Background: on a model helicopter, a servo near the front of the boom sets the tail rotor's pitch through a long rod.

The rod must:
- join two moulded ball sockets whose balls are 188.7 mm apart; each socket's end face is 8 mm from its ball and is tapped M1.4, 4.2 deep
- allow the length to be trimmed by turning a socket
- pass through two guide eyes of 2.6 mm bore, 79.5 and 123.5 mm from the servo's ball
- push and pull with 23 N, the servo's stall force at full swing, without buckling
- stay free of rust outdoors

Quantity: 3,000 a year.

Buckling settles the diameter. The longest free length is the 79.5 mm from the servo to the first guide. For 1.2 mm stainless wire, π² × 193,000 × 0.102 / 79.5² gives 31 N, against the 23 N needed. A 1.0 mm wire would give 15 N and fail.

The wire is cut to 179.5 mm. M1.4 threads are rolled on both ends, 4.5 mm long; rolling raises the thread above the 1.2 mm wire, so no turning is needed, and it still passes the 2.6 mm guides. With the balls at 188.7 mm, each end sits 3.4 mm deep in its socket. That leaves about 0.8 mm at each end for shortening, and a little thread shows outside.

CAD program (FreeCAD, mm):

```python
"""Pushrod."""

import FreeCAD as App
import Part
from FreeCAD import Vector

M1_4 = 1.4
ROD_D, ROD_THREAD = 1.2, 4.5
RODS = {"Short servo rod": 16.6, "Long servo rod": 28, "Mixing rod": 20.5, "Pushrod": 179.5}

length = RODS["Pushrod"]

rod = Part.makeCylinder(ROD_D / 2, length - 2 * ROD_THREAD, Vector(0, 0, ROD_THREAD))
threads = [
    Part.makeCylinder(M1_4 / 2, ROD_THREAD, Vector(0, 0, z))
    for z in (0, length - ROD_THREAD)
]

result = rod.multiFuse(threads).removeSplitter()
Part.show(result)
```
